- Turns two field magnets under a liquid channel, so that a sieve above follows them.
- Datum: the stepper's mounting face, on its shaft axis, Z up.
- Shaft: 5 mm, ends at Z 12.5; its last 8 mm carry a flat 2 mm from the axis.
- Field magnets: NdFeB discs 30 × 5 mm, centres 25 mm either side of the axis, tops at Z 17.5, with opposite poles up. A deck lies 2 mm above.
- Home magnet: 6 × 3 mm, on the underside at 36 mm radius, read by a switch on a board below.
- Below: a plate and the board's back at Z 2.3, with screw heads up to Z 4 at 18.4 mm radius.
- A rib stands 48 mm from the axis.
- The stepper's square steel case must not make the magnets cog.
- Torque up to 18 mN m, a quarter turn a second, damp room air.
- Yearly: 20.

Flux leaking down to the square stepper case would make the drive cog, so the holder has to be more than a bracket. In mild steel it is the magnets' yoke and leads the flux from one disc to the other. It is 7 mm thick and 34 mm wide, and is estimated to run at 1.1 T, below saturation.

Round ends keep its sweep to a 42 mm radius, 6 mm inside the rib. Two pockets, 30.3 mm across and 1 mm deep, centre the discs for gluing. A 6.2 mm pocket underneath does so for the home magnet.

The shaft enters a reamed 5 mm bore. It is 6 mm deep, and its floor on the shaft's end sets the height. A 3 mm vent lets air out.

An M3 set screw bears on the flat. It sits at the bottom of a 3.4 mm clearance hole 7 mm deep, so that only the inner part needs a thread. The piece is milled from flat bar in three set-ups and zinc plated against damp.

The part in FreeCAD (millimetres):

```python
"""Magnet holder. Its origin is on the shaft axis at its underside, 6.5 mm above the stepper's mounting face; Z up."""

import FreeCAD as App
import Part
from FreeCAD import Vector

M3 = 3
M3_CLEAR = 3.4
SHAFT_D = 5
MAGNET_X = 25
MAGNET_POCKET_D, POCKET_DEPTH = 30.3, 1
HOME_MAGNET_X = 36
HOME_POCKET_D = 6.2
HOLDER_W, HOLDER_T = 34, 7
HOLDER_BORE_DEPTH, HOLDER_VENT_D = 6, 3
HOLDER_CHAMFER = 0.3
SET_SCREW_Z, SET_SCREW_SUNK = 3.5, 7
MAGNETS = [(-MAGNET_X, 0), (MAGNET_X, 0)]

r = HOLDER_W / 2
outline = Part.Wire([
    Part.LineSegment(Vector(-MAGNET_X, -r, 0), Vector(MAGNET_X, -r, 0)).toShape(),
    Part.Arc(Vector(MAGNET_X, -r, 0), Vector(MAGNET_X + r, 0, 0), Vector(MAGNET_X, r, 0)).toShape(),
    Part.LineSegment(Vector(MAGNET_X, r, 0), Vector(-MAGNET_X, r, 0)).toShape(),
    Part.Arc(Vector(-MAGNET_X, r, 0), Vector(-MAGNET_X - r, 0, 0), Vector(-MAGNET_X, -r, 0)).toShape(),
])
holder = Part.Face(outline).extrude(Vector(0, 0, HOLDER_T))
for x, y in MAGNETS:
    holder = holder.cut(
        Part.makeCylinder(MAGNET_POCKET_D / 2, POCKET_DEPTH, Vector(x, y, HOLDER_T - POCKET_DEPTH))
    )
holder = holder.cut(Part.makeCylinder(SHAFT_D / 2, HOLDER_BORE_DEPTH))
rims = [
    e for e in holder.Edges
    if abs(e.CenterOfMass.z) < 1e-4 or abs(e.CenterOfMass.z - HOLDER_T) < 1e-4
]
holder = holder.makeChamfer(HOLDER_CHAMFER, rims)
holder = holder.cut(Part.makeCylinder(HOLDER_VENT_D / 2, HOLDER_T + 2, Vector(0, 0, -1)))
holder = holder.cut(Part.makeCylinder(HOME_POCKET_D / 2, POCKET_DEPTH, Vector(HOME_MAGNET_X, 0, 0)))

# Set screw, on the shaft's flat, at the bottom of a clearance hole
holder = holder.cut(
    Part.makeCylinder(M3 / 2, HOLDER_W / 2, Vector(0, 0, SET_SCREW_Z), Vector(0, -1, 0))
)
holder = holder.cut(
    Part.makeCylinder(M3_CLEAR / 2, SET_SCREW_SUNK, Vector(0, -HOLDER_W / 2, SET_SCREW_Z), Vector(0, 1, 0))
)

result = holder
Part.show(result)
```
